This is the turning body of a robot arm, between base joint J1 and shoulder joint J2. The datum is J1's axis at the table.

- **J1, below:** a reducer of 170 mm diameter, top face at 254 mm, twelve M6 on a 158 circle; in its middle a bearing of 78 mm outside diameter, 10 wide, and a 44 mm cable sleeve. The base ends at 250 mm.
- **J2:** its level axis is 100 mm ahead and 472 high. The arm's drum, 138 wide and 76 in radius, swings on it. On the far side a reducer (flange 120, body 96, twelve M5 on 108) seats 81 mm from the middle; on the near side a hollow trunnion (flange 104, pilot 80, six M5 on 92) does the same.
- **J2's motor:** 80 mm square, 112 long, belt centres 150 mm, plate seat 72.5 mm from the middle.
- **Stops:** a user may fit stop screws in the base's roof, 103 mm from J1's axis, with heads up to 258 mm high; they meet a lug on this body. For J2 an M8 stop screw may go into a boss on the drum's near side, 0.5 mm proud and 89 mm from J2's axis; its head meets the near cheek. The arm's rubber pad meets this body 3° past J2's rear limit.
- **Carried:** a control board at the rear (four M3, 40 × 62 mm), a cable bracket on the near side (two M4, 50 mm apart), and covers at the rear and on both sides, on M4 screws.

Peak torques are 675 N m about J1 and 433 about J2. Cables pass from the sleeve to the near trunnion. A crane lifts the arm here. 600 a year.

Two bearing seats face each other across a gap, over a hollow turret that must hold a motor and cables. That is a cored sand casting in A356; a die could not release the inside, and 600 a year would not pay for it.

The cheeks start 71 mm from the middle, 2 mm clear of the drum (1.5 mm at the stop boss on its near side), and have webs 12 mm thick, 10 under the seats. Their rims run out to 98 mm and make a tray on each side: belt in the far one, cables in the near one. I hang the motor below J2 and 35° behind the plumb line. It then lies 14 mm ahead of J1's axis, so its mass adds little inertia, and the barrel round it clears the drum by nearly 7 mm.

The turret's wall is 7 mm in front and behind. At the sides, under the cheeks, it is up to 29 mm thick, so the foundry must chill or feed it there, or it shrinks porous. The turret's floor is 16 mm thick over the reducer, for M6 threads 14 deep. The rear has a window, to fit the motor's wiring, and gets a cover. Two spot-faced M8 threads on top take eyebolts.

The model, in CadQuery:

```python
"""Shoulder."""

import math
import cadquery as cq

UP = (0, 0, 1)
DOWN = (0, 0, -1)
FAR = (0, 1, 0)
NEAR = (0, -1, 0)
REAR = (1, 0, 0)
SIDES = (-1, 1)
# Bolts: (face, spots, d, length, grip); spots lie on the tapped face, its normal toward the heads
# Bore: (seat, steps); steps: (diameter, depth under the seat)
# Flat: (seat, outline, height), a milled face or pocket; the seat is its floor


def seat(at, way, x=None):
    return cq.Plane(origin=at, xDir=x or (FAR if abs(way[0]) > 0.9 else REAR), normal=way)


def side_seat(x, y, z):
    return seat((x, y, z), FAR if y > 0 else NEAR)


def polar(radius, angle, centre=(0, 0)):
    return centre[0] + radius * math.cos(math.radians(angle)), centre[1] + radius * math.sin(math.radians(angle))


def ring(pcd, count, start=0):
    return [polar(pcd / 2, start + 360 * k / count) for k in range(count)]


def grid(xs, ys):
    return [(x, y) for x in xs for y in ys]


def both(size):
    return -size, size


def rect(x0, x1, y0, y1, r=3):
    """Outlines are circles (x, y, r) joined by their tangents, anticlockwise; a hollow curve has a negative r."""
    return [(x0 + r, y0 + r, r), (x1 - r, y0 + r, r), (x1 - r, y1 - r, r), (x0 + r, y1 - r, r)]


def corners(*points):
    """The outline of a polygon (x, y, corner radius)."""
    circles = []
    for a, b, c in zip(points[-1:] + points[:-1], points, points[1:] + points[:1]):
        back, ahead = (cq.Vector(p[0] - b[0], p[1] - b[1], 0).normalized() for p in (a, c))
        centre = cq.Vector(b[0], b[1], 0) + (back + ahead) * (b[2] / back.cross(ahead).Length)
        circles.append((centre.x, centre.y, math.copysign(b[2], ahead.cross(back).z)))
    return circles


def belt_centres(length, pitch, teeth):
    small, large = (z * pitch / math.pi for z in teeth)
    free = length - math.pi * (small + large) / 2
    return (free + math.sqrt(free ** 2 - 2 * (large - small) ** 2)) / 4


J2_AHEAD = 100
J2_HEIGHT = 472
J2_AT = (-J2_AHEAD, J2_HEIGHT)
DRAFT = math.tan(math.radians(1))
STOCK = 2
LEAD_IN = 0.5
BRACKET_SCREW_D = 4
PITCH = {3: 0.5, 4: 0.7, 5: 0.8, 6: 1, 8: 1.25}
WASHER_T = 1  # ISO 7089
COVER_SEAT = 3.5
COVER_SCREW = (4, 10)
J2_CENTRES = belt_centres(520, 5, (40, 48))
PLATE_T = 6
PLATE_OUTLINE = corners((43, -43, 6), (43, 43, 6), (22, 59, 6), (-22, 59, 6), (-43, 43, 6), (-43, -43, 6), (-22, -59, 6), (22, -59, 6))
PLATE_SLOTS = [(-16, -51), (-16, 51), (2, -51), (16, 51)]  # the third slot lies clear of the J2 belt
PLATE_SCREW = (5, 16)
J1_HAT_D, J1_HAT_RING, J1_HAT_OUTER = 170, 38, (158, 12, 6, 15)  # size 40
J2_CUP_D, J2_CUP_FLANGE, J2_CUP_OUTER, J2_CUP_BODY = 120, 10, (108, 12, 5, 15), 96  # high-torque size 32 with the long cup
BEARING_SEAT_D = 78 + 0.02  # 6812
CAP_RIM = 3


def circle_bolts(plane, circle, length, grip):
    pcd, count, d, start = circle
    return plane, ring(pcd, count, start), d, length, grip


BASE_TOP = 250
J1_FACE = seat((0, 0, BASE_TOP + 4), DOWN)
TURRET_R, TURRET_FOOT, TURRET_KNEE, TURRET_FLOOR, LUG_OUT = 92, BASE_TOP + 1, 326, 270, 106
CHEEK_R = 75
CHEEK_SLANT = 35
CHEEK_WAIST = 62
WAIST_R = 60
CHEEK_IN = 71
CHEEK_OUT = 98
CHEEK_SCREW, BACK_FACE, BACK_FOOT, BARREL_TOP = 68, 50, 274, 411
J2_LEDGE, J2_SEAT, TRAY_FLOOR, SLEEVE_TOP = 72.5, 81, 83, 274
J2_MOTOR_AT = polar(J2_CENTRES, CHEEK_SLANT - 90, J2_AT)
CHEEK_MID = polar(J2_CENTRES / 2, CHEEK_SLANT - 90, J2_AT)
CHEEK = [(*J2_AT, CHEEK_R), (*polar(-CHEEK_WAIST - WAIST_R, CHEEK_SLANT, CHEEK_MID), -WAIST_R),
         (*J2_MOTOR_AT, CHEEK_R), (*polar(CHEEK_WAIST + WAIST_R, CHEEK_SLANT, CHEEK_MID), -WAIST_R)]
CHEEK_SCREWS = [(*polar(CHEEK_SCREW, CHEEK_SLANT + turn, centre), CHEEK_SLANT + turn) for centre in (J2_AT, J2_MOTOR_AT) for turn in (0, 180)]
J2_MOTOR = seat((J2_MOTOR_AT[0], J2_LEDGE, J2_MOTOR_AT[1]), FAR, UP)
J2_FACE, J2_TRUNNION = (side_seat(J2_AT[0], s * J2_SEAT, J2_AT[1]) for s in (1, -1))
J2_PIN_D, J2_PIN_FLANGE, J2_PIN_CIRCLE, J2_PIN_PILOT = 104, 7, (92, 6, 5, 0), 80
J1_SLEEVE_D = 44
J1_SLEEVE_BORE = 40
TURRET_SEAT = seat((0, 0, TURRET_FOOT), DOWN)
TURRET_FACE = (TURRET_SEAT, rect(-140, 125, -125, 125), 6)
TURRET_SEATS = (TURRET_SEAT, [(J1_HAT_D, 3), (BEARING_SEAT_D, 13), (70, 15), (J1_SLEEVE_D, SLEEVE_TOP - TURRET_FOOT), (J1_SLEEVE_BORE, 29)])
CHEEK_FACES = [(side_seat(CHEEK_MID[0], s * CHEEK_OUT, CHEEK_MID[1]), rect(-150, 150, -170, 170), 5) for s in SIDES]
J2_SEATS = [(side_seat(J2_AT[0], -CHEEK_OUT, J2_AT[1]), [(J2_PIN_D + 2, CHEEK_OUT - J2_SEAT), (J2_PIN_PILOT, 29)]),
            (side_seat(J2_AT[0], CHEEK_OUT, J2_AT[1]), [(J2_CUP_D + 1, CHEEK_OUT - J2_SEAT), (J2_CUP_BODY, 29)])]
J2_LEAD = (-52, 0)
J2_POCKET_OUTLINE = [(x, y, r + 2) for x, y, r in PLATE_OUTLINE]
J2_POCKET = (J2_MOTOR, J2_POCKET_OUTLINE, CHEEK_OUT - J2_LEDGE)
BACK_SEAT = seat((BACK_FACE, 0, 0), REAR)
BACK_FLAT = (BACK_SEAT, rect(-CHEEK_IN + 0.5, CHEEK_IN - 0.5, BACK_FOOT + 1, 430, 6), 5)
CHEEK_BOLTS = [(side_seat(0, s * CHEEK_OUT, 0), [(x, -s * z) for x, z, way in CHEEK_SCREWS], *COVER_SCREW, COVER_SEAT) for s in SIDES]
J1_RING_BOLTS = circle_bolts(J1_FACE, J1_HAT_OUTER, 50, J1_HAT_RING)
J2_RING_BOLTS = circle_bolts(J2_FACE, J2_CUP_OUTER, 22, J2_CUP_FLANGE + CAP_RIM)
J2_PIN_BOLTS = circle_bolts(J2_TRUNNION, J2_PIN_CIRCLE, 16, J2_PIN_FLANGE)
J2_CLAMPS = (J2_MOTOR, PLATE_SLOTS, *PLATE_SCREW, PLATE_T + WASHER_T)
BACK_SCREWS = [(-58, 337), (58, 337), (-24, 386), (24, 386)]
BACK_BOLTS = (BACK_SEAT, BACK_SCREWS, 4, 12, 5)
EYE_SEAT = seat((8, 0, BARREL_TOP + 5), UP)
EYE_SPOTS = grid([0], both(50))
EYE_THREADS = (EYE_SEAT, EYE_SPOTS, 8, 15, 0)
EYES = [EYE_SEAT.toWorldCoords(spot) for spot in EYE_SPOTS]
EYE_SPOT_FACE, EYE_PAD_R, EYE_BOSS = (22, 1.5), 14, (9, 23)  # the boss inside: half its width, and its depth under the seat
BOARD_T, BOARD_LEGS = 1.6, 6
CONTROL_BOARD = seat((BACK_FACE, 20, 326), REAR)
CONTROL_HOLES = grid(both(20), both(31))
CONTROL_BOLTS = (CONTROL_BOARD, CONTROL_HOLES, 3, 14, BOARD_LEGS + BOARD_T)
BRACKET_HOLES = grid(both(25), [12 - 14])
BRACKET_ALONG = polar(1, CHEEK_SLANT)
SHOULDER_BRACKET = seat((CHEEK_MID[0], -TRAY_FLOOR, CHEEK_MID[1]), NEAR, (BRACKET_ALONG[0], 0, BRACKET_ALONG[1]))


def outline(work, circles, grow=0):
    """The closed outline, drawn on a workplane."""
    circles = [(x, y, r + grow) for x, y, r in circles]
    pairs = list(zip(circles, circles[1:] + circles[:1]))
    normals = [math.degrees(math.atan2(b[1] - a[1], b[0] - a[0]) - math.acos((a[2] - b[2]) / math.dist(a[:2], b[:2]))) for a, b in pairs]
    work = work.moveTo(*polar(circles[0][2], normals[-1], circles[0]))
    for k, (a, b) in enumerate(pairs):
        start, end = normals[k - 1], normals[k]
        sweep = (end - start) % 360 if a[2] > 0 else -((start - end) % 360)
        work = work.threePointArc(polar(a[2], start + sweep / 2, a), polar(a[2], end, a)).lineTo(*polar(b[2], end, b))
    return work.close()


def slab(circles, *levels, plane="XY"):
    """A solid through an outline at levels (height, how much the outline has grown there)."""
    wires = [outline(cq.Workplane(plane).workplane(offset=height), circles, grow).val() for height, grow in levels]
    return cq.Workplane(obj=cq.Solid.makeLoft(wires, True))


def across(circles, y0, y1, grow=0, taper=0):
    """A side outline (x, z) from y0 to y1."""
    return slab(circles, (-y0, grow), (-y1, grow - taper * abs(y1 - y0)), plane="XZ")


def drawn(circles, half):
    """A side outline with draft both ways from the parting at y = 0."""
    rise = DRAFT * half / 2
    return slab(circles, (-half, -rise), (0, rise), (half, -rise), plane="XZ")


def block(x0, x1, y0, y1, z0, z1):
    return cq.Workplane("XY").box(x1 - x0, y1 - y0, z1 - z0, centered=False).translate((x0, y0, z0))


def turned(profile, plane=None):
    """A profile (r, z), revolved about the plane's normal."""
    section = cq.Plane(plane.origin, plane.xDir, plane.yDir * -1) if plane else "XZ"
    return cq.Workplane(section).polyline(profile).close().revolve(360, (0, 0, 0), (0, 1, 0))


def cored(face, steps):
    """What the core leaves of a bore: all of it but the machining stock."""
    profile, top = [(0, 6)], 6
    for k, (d, depth) in enumerate(steps):
        floor = -depth + (0 if k == len(steps) - 1 else STOCK)
        profile, top = profile + [(d / 2 - STOCK, top), (d / 2 - STOCK, floor)], floor
    return turned(profile + [(0, top)], face)


def milled(face, circles, height):
    return outline(cq.Workplane(face), circles).extrude(height)


def bored(face, steps):
    profile, top = [(0, 0)], 0
    for d, depth in steps:
        profile, top = profile + [(d / 2 + LEAD_IN, top), (d / 2, top - LEAD_IN), (d / 2, -depth)], -depth
    return turned(profile + [(0, top)], face)


def drilled(face, spots, d, depth):
    return cq.Workplane(face).pushPoints(spots).circle(d / 2).extrude(-depth)


def tapped(face, spots, d, length, grip):
    return drilled(face, spots, d, math.ceil(length - grip + 1.5 * PITCH[d]))


def tray(cheek, screws, y0, y1):
    """The hollow of a cheek, inside its rim and screw bosses."""
    hollow = across(cheek, y0, y1, -6)
    for x, z, way in screws:
        hollow = hollow.cut(across([(x, z, 6.5), (*polar(12, way, (x, z)), 9)], y0 * 0.9, y1 * 1.1))
    return hollow


def shoulder_skin():
    turret = [(0, TURRET_FOOT - 6), (TURRET_R, TURRET_FOOT - 6), (TURRET_R, TURRET_KNEE), (TURRET_R - 18, TURRET_KNEE + 32), (0, TURRET_KNEE + 32)]
    barrel = [(-24, 349, 62), (60, 300, 6), (60, 380, 6), (22, BARREL_TOP - 25, 25)]
    lug = corners((-LUG_OUT, TURRET_FOOT - STOCK, 1), (-80, TURRET_FOOT - STOCK, 1), (-80, 320, 2), (-LUG_OUT, 270, 3))
    skin = (
        turned(turret).edges("%CIRCLE").edges(">>Z[1]").fillet(25)
        .intersect(drawn(rect(-120, 120, TURRET_FOOT - STOCK, 400), 100))
        .union(across(barrel, -CHEEK_IN - 1, CHEEK_IN + 1))
        .union(drawn(lug, 11))
        .cut(slab(rect(BACK_FACE + STOCK + 1.5, 150, BACK_FOOT + 0.5, 450, 2), (-100, 100 * DRAFT), (0, 0), (100, 100 * DRAFT), plane="XZ"))
    )
    for s in SIDES:
        skin = skin.union(across(CHEEK, s * CHEEK_IN, s * (CHEEK_OUT + STOCK), 0.3, DRAFT))
    for at in EYES:
        pad = [(at.x, y, EYE_PAD_R) for y in (at.y, math.copysign(CHEEK_IN, at.y))]
        skin = skin.union(slab(pad, (BARREL_TOP - 1, 0), (at.z + EYE_SPOT_FACE[1], -0.5)))
    return skin


def shoulder_room():
    inside, back = CHEEK_IN - 8, BACK_FACE - 7
    turret = [(0, TURRET_FLOOR + 7), (28, TURRET_FLOOR + 7), (34, TURRET_FLOOR), (TURRET_R - 7, TURRET_FLOOR), (TURRET_R - 7, TURRET_KNEE - 3),
              (TURRET_R - 21, TURRET_KNEE + 22), (0, TURRET_KNEE + 22)]
    room = (
        turned(turret)
        .intersect(block(-100, back, -inside, inside, 0, 500))
        .union(across([(-24, 349, 55), (back - 6, 300, 6), (back - 6, 386, 6), (20, BARREL_TOP - 27, 20)], -inside, inside))
    )
    for at in EYES:
        y0, y1 = sorted((at.y - math.copysign(EYE_BOSS[0], at.y), math.copysign(CHEEK_IN, at.y)))
        room = room.cut(block(at.x - EYE_BOSS[0], at.x + EYE_BOSS[0], y0, y1, at.z - EYE_BOSS[1], at.z))
    for s in SIDES:
        room = room.union(tray(CHEEK, CHEEK_SCREWS, s * TRAY_FLOOR, s * (CHEEK_OUT + 6)))
    room = (
        room.union(across(rect(-52, 28, 288, 384, 24), 5 - inside, -TRAY_FLOOR - 2))
        .union(slab(rect(-43, 43, -42, 42, 6), (-15, 0), (5, 0), plane=J2_MOTOR))
        .union(cq.Workplane(J2_MOTOR).workplane(offset=-15).moveTo(*J2_LEAD).circle(5).extrude(30))
        .union(slab(J2_POCKET_OUTLINE, (STOCK, -STOCK), (15, -STOCK), plane=J2_MOTOR))
        .union(slab(rect(-51, -12, 294, 372, 8), (-12, 0), (10, 0), plane=BACK_SEAT))
    )
    for bore in (*J2_SEATS, TURRET_SEATS):
        room = room.union(cored(*bore))
    return room


shoulder = shoulder_skin().cut(shoulder_room())
for flat in (TURRET_FACE, *CHEEK_FACES, J2_POCKET, BACK_FLAT):
    shoulder = shoulder.cut(milled(*flat))
for bore in (TURRET_SEATS, *J2_SEATS):
    shoulder = shoulder.cut(bored(*bore))
shoulder = shoulder.cut(cq.Workplane(EYE_SEAT).pushPoints(EYE_SPOTS).circle(EYE_SPOT_FACE[0] / 2).extrude(EYE_SPOT_FACE[1]))
for bolts in (*CHEEK_BOLTS, J1_RING_BOLTS, J2_RING_BOLTS, J2_PIN_BOLTS, J2_CLAMPS, BACK_BOLTS, CONTROL_BOLTS, EYE_THREADS):
    shoulder = shoulder.cut(tapped(*bolts))
shoulder = shoulder.cut(drilled(SHOULDER_BRACKET, BRACKET_HOLES, BRACKET_SCREW_D, TRAY_FLOOR - CHEEK_IN))

result = shoulder
```
